Between the lid of the plate chamber and the pipettor's frame above it is a gap that would let light in and warm air out. It needs a seal that closes again after the frame is tilted for service.

x runs from the instrument's left side, y back, z up from the bench. The lid's sealing face is at z=162.5, the frame's flat floor at z=166.

- Roof opening for the pipette tips: x=246 to 310, y=39 to 168. A half-round tab of the lid, 7 mm in radius, juts into it from its left edge at (246,105).
- A 40 mm fan sunk in the lid at (345,150). Its air crosses to the opening between lid and frame, in a channel 36 mm wide.
- Locating pins at (280,30) and (280,183), with hexagon collars 10 mm across flats.

The frame must rest on the pins, not on the seal. They carry 55 N: 32 N at the handle x 459 / 269 mm from the hinge.

45 °C; 150 yearly.

A soft ring that is squeezed by the closing frame seals without any fastener to undo. It is laser-cut from 5 mm self-adhesive foam and stays on the lid when the frame tilts. In the gap of 3.5 mm it is pressed together by 1.5 mm, or 30%.

The foam must be soft. The ring covers about 4,500 mm², so at 55 N / 4,500 mm² = 12 kPa it would carry the frame in place of the pins. The chosen foam has to stay well below that at 30%, which is to be tested.

One ring surrounds opening, fan and air channel together. A separate ring round each would block the air's way between them.

The ring is mostly 6.5 to 10 mm wide. At the front pin a 12 mm round cut-out clears the collar, which is 11.5 mm across its corners, and 3 mm of foam remains beside the opening.

The part in FreeCAD (millimetres):

```python
"""Light seal."""

import FreeCAD as App
import Part
from FreeCAD import Vector

WALL_Y = 180
SEAL_Z = 162.5
OPENING_X = (246, 310)
OPENING_Y = (39, 168)
STIR_FAN = (345, 150)
RETURN_W = 36
PINS, PIN_FLATS = [(280, 30), (280, WALL_Y + 3)], 10
LANE_Y = 105


def prism(bottom, top, outline, r=0):
    """Extrudes an outline of (x, y) from bottom to top; r rounds its upright edges."""
    points = [Vector(x, y, bottom) for x, y in outline]
    face = Part.Face(Part.makePolygon(points + points[:1]))
    solid = face.extrude(Vector(0, 0, top - bottom))
    if r:
        solid = solid.makeFillet(r, [e for e in solid.Edges if e.BoundBox.ZLength > 1])
    return solid


def block(x, y, z, r=0):
    """A box between limits; r rounds its upright edges."""
    return prism(*z, [(x[0], y[0]), (x[1], y[0]), (x[1], y[1]), (x[0], y[1])], r)


def gasket_outline():
    """Runs round the roof opening and the fan."""
    (x0, x1), (y0, y1), (fx, fy) = OPENING_X, OPENING_Y, STIR_FAN
    return [(x0 - 10, y0 - 7), (x1 + 8, y0 - 7), (x1 + 8, fy - 28), (fx + 28, fy - 28), (fx + 28, y1 + 9), (x0 - 10, y1 + 9)]


def air_way(bottom, top):
    """The roof opening, the fan's well and the channel by which the stirred air returns."""
    x0, x1 = OPENING_X
    fx, fy = STIR_FAN
    z = (bottom, top)
    opening = block(OPENING_X, OPENING_Y, z, 8)
    opening = opening.cut(Part.makeCylinder(7, top - bottom, Vector(x0, LANE_Y, bottom)))  # a tab on its left edge
    well = block((fx - 41 / 2, fx + 41 / 2), (fy - 41 / 2, fy + 41 / 2), z, 2)
    channel = block((x1 - 10, fx), (fy - RETURN_W / 2, fy + RETURN_W / 2), z)
    return opening.multiFuse([well, channel]).removeSplitter()


z = (SEAL_Z, SEAL_Z + 5)
seal = prism(*z, gasket_outline(), 4)
seal = seal.cut(Part.makeCylinder((PIN_FLATS + 2) / 2, z[1] - z[0], Vector(*PINS[0], z[0])))
seal = seal.cut(air_way(*z)).removeSplitter()

result = seal
Part.show(result)
```
